- Sits between the inner rings of two taper roller bearings in a robot's elbow and sets their preload.
- Bearings: 32008, bore 40. The facing ends of the inner rings are about 46.5 across and nominally 74 mm apart; the true distance differs from pair to pair.
- A 40 mm pin is pushed through rings and spacer after the housing has been closed by seals, so nobody can then line the spacer up by hand.
- The housing's bore round it is 58.
- A locknut clamps rings and spacer hard. The preload must not depend on how hard.
- Greased, and still relative to the pin.
- One per robot, 400 a year.

The clamp must pass through a stiff column whose length alone decides the preload. I turn it from hollow C45 bar and grind both ends to the length measured on its own bearing pair, nominally 74.

The ends are 47 across with a 40.2 bore, so, less their small chamfers, they bear on nearly the whole face of each inner ring. Their section is about 466 mm², so every 10 kN of clamp costs only 21 MPa and the length hardly changes.

Before the pin comes, the spacer lies loose in the 58 bore. A band 55 across and 24 long round its middle leaves 1.5 mm all round. The spacer can then sag by 1.5 mm at most. Its bore is chamfered by only 0.5 mm, so the pin needs a tapered guide on its end to find the way in. The bore's 0.2 mm of play keeps the spacer from binding on the pin.

CAD program (build123d, mm):

```python
"""Elbow spacer."""

import math
from typing import NamedTuple
from build123d import *

X = Vector(1, 0, 0)
Z = Vector(0, 0, 1)
CUT = Mode.SUBTRACT
PITCH = {3: 0.5, 4: 0.7, 5: 0.8, 6: 1, 8: 1.25, 10: 1.5, 12: 1.75, 16: 2, 20: 2.5, 24: 3}
KEY = {12: (4, 4, 2.5), 16: (5, 5, 3), 19: (6, 6, 3.5), 24: (8, 7, 4), 25: (8, 5, 3.1), 28: (8, 7, 4), 35: (10, 8, 5), 50: (14, 6, 4)}  # shaft: width, height, depth in it; DIN 6885-1, and the low DIN 6885-3 on the hollow 25 and 50
LEAD = 0.5  # lead-in chamfer


class Holes(NamedTuple):
    """Like holes: the way out of the metal, their mouths, diameter and depth. kind: clear, tap or ream; sink: a counterbore's diameter and depth; fine: a fine thread's pitch."""
    out: Vector
    spots: list
    d: float
    depth: float
    kind: str = "clear"
    through: bool = False
    sink: tuple = ()
    fine: float = 0

    @property
    def pitch(self):
        return self.fine or PITCH.get(self.d, 0)

    @property
    def drill(self):
        return {"tap": round(self.d - self.pitch + 0.01, 1), "ream": round(self.d, 1) - 0.15}.get(self.kind, self.d)

    @property
    def drilled(self):
        return self.depth + (3 * self.pitch if self.kind == "tap" else 1.5 if self.kind == "ream" else 0) * (not self.through)


class Bore(NamedTuple):
    """A stepped bore: the way out of the metal, its mouth, and each step's diameter and depth from the mouth."""
    out: Vector
    at: tuple
    steps: list
    through: bool = False


def polar(r, angle):
    return r * math.cos(math.radians(angle)), r * math.sin(math.radians(angle))


def wrapped(circles):
    """A face inside a band drawn anticlockwise round (x, y, radius) circles; a negative radius is a hollow."""
    normals = [math.degrees(math.atan2(b[1] - a[1], b[0] - a[0]) - math.acos((a[2] - b[2]) / math.dist(a[:2], b[:2]))) for a, b in zip(circles, [*circles[1:], circles[0]])]
    path = []
    for k, (x, y, r) in enumerate(circles):
        turn = (normals[k] - normals[k - 1]) % 360 - 360 * (r < 0)
        path.append(tuple(Vector(x, y) + Vector(*polar(r, normals[k - 1] + turn * f)) for f in (0, 0.5, 1)))
    return closed(path)


def closed(path):
    """A face from arcs (start, middle, end) joined by lines."""
    edges = []
    for arc, after in zip(path, [*path[1:], path[0]]):
        if (arc[0] - arc[2]).length > 1e-6:
            edges.append(Edge.make_three_point_arc(*arc))
        if (arc[2] - after[0]).length > 1e-6:
            edges.append(Edge.make_line(arc[2], after[0]))
    return Face(Wire(edges))


def spun(points, plane=Plane.XY):
    """The solid of revolution of (radius, z) points."""
    return plane * Solid.revolve(Face(Wire.make_polygon([(r, 0, z) for r, z in points])), 360, Axis.Z)


def contour(steps, inside=False):
    """(radius, z) points along (diameter, from, to) steps, with a lead-in at each edge that stands out. A pair of diameters makes a cone."""
    ends = [[(d / 2, z) for d, z in zip(size if isinstance(size, tuple) else (size, size), span)] for size, *span in steps]
    way, points = -1 if inside else 1, []
    for k, ((r0, z0), (r1, z1)) in enumerate(ends):
        first = r0 and (k == 0 or way * (r0 - ends[k - 1][1][0]) > 1.5 * LEAD)
        last = r1 and (k == len(ends) - 1 or way * (r1 - ends[k + 1][0][0]) > 1.5 * LEAD)
        points += [(r0 - way * LEAD, z0), (r0, z0 + LEAD)] if first else [(r0, z0)]
        points += [(r1, z1 - LEAD), (r1 - way * LEAD, z1)] if last else [(r1, z1)]
    return [p for k, p in enumerate(points) if k == 0 or p != points[k - 1]]


def turned(outside, inside=()):
    """Revolves a piece from the steps of its outside and of its bore."""
    bore = contour(inside, True) if inside else [(0, outside[0][1]), (0, outside[-1][2])]
    with BuildSketch(Plane.XZ) as section:
        Polygon(*contour(outside), *bore[::-1], align=None)
    revolve(section.sketch, Axis.Z)


def machined(*features):
    """Cuts holes, bores and keyways."""
    for f in features:
        if isinstance(f, Holes):
            over = 0.5 * f.through
            shape = [(f.sink[0] / 2, 0), (f.sink[0] / 2, -f.sink[1]), (f.d / 2, -f.sink[1])] if f.sink else [(f.d / 2, 0)]
            shape += [(f.d / 2, -f.depth), (f.drill / 2, -f.depth), (f.drill / 2, -f.drilled)] if f.kind == "tap" and not f.through else [(f.d / 2, -f.drilled - over)]
            add([spun([(0, 0), *shape, (0, shape[-1][1])], Plane(spot, z_dir=f.out)) for spot in f.spots], mode=CUT)
        elif isinstance(f, Bore):
            shape, top = [(0, 0)], 0
            for d, depth in f.steps:
                shape, top = shape + [(d / 2 + LEAD, -top), (d / 2, -top - LEAD), (d / 2, -depth)], depth
            add(spun([*shape, (0, -top)], Plane(f.at, z_dir=f.out)), mode=CUT)
        else:
            add(key_shape(f, 1), mode=CUT)


def key_shape(way, over=0):
    w, h, deep = KEY[way.d]
    plane = Plane((way.d / 2 - deep, 0, 0), x_dir=Z, z_dir=X)
    return Solid.extrude(plane * wrapped([(way.z0 + w / 2, 0, w / 2), (way.z1 - w / 2, 0, w / 2)]), X * (h + over))


class Taper(NamedTuple):
    """A taper roller bearing, as its data sheet gives it."""
    bore: float
    d: float
    width: float
    cup: float
    corner: float
    roller: float
    rollers: int
    angle: float
    lean: float
    apex: float
    middle: float


ELBOW_BEARING = Taper(40, 68, 19, 14.5, 1, 6.6, 22, 13.856, 12.358, -114.304, 126.157)  # 32008
ELBOW_SEAT = 29
ELBOW_HUB_HALF = 66


def lathed(outside, inside=(), *features):
    with BuildPart() as part:
        turned(outside, inside)
        machined(*features)
    return part.part


def cone_spacer(bore, end, middle, half):
    """Ground to the length that preloads a pair, so that its nut is torqued hard. The thick middle keeps it in line until the pin comes."""
    return [(end, -half, -12), (middle, -12, 12), (end, 12, half)], [(bore + 0.2, -half, half)]


ELBOW_SPACER = cone_spacer(ELBOW_BEARING.bore, 47, 55, ELBOW_HUB_HALF - ELBOW_SEAT)

result = lathed(*ELBOW_SPACER)
```
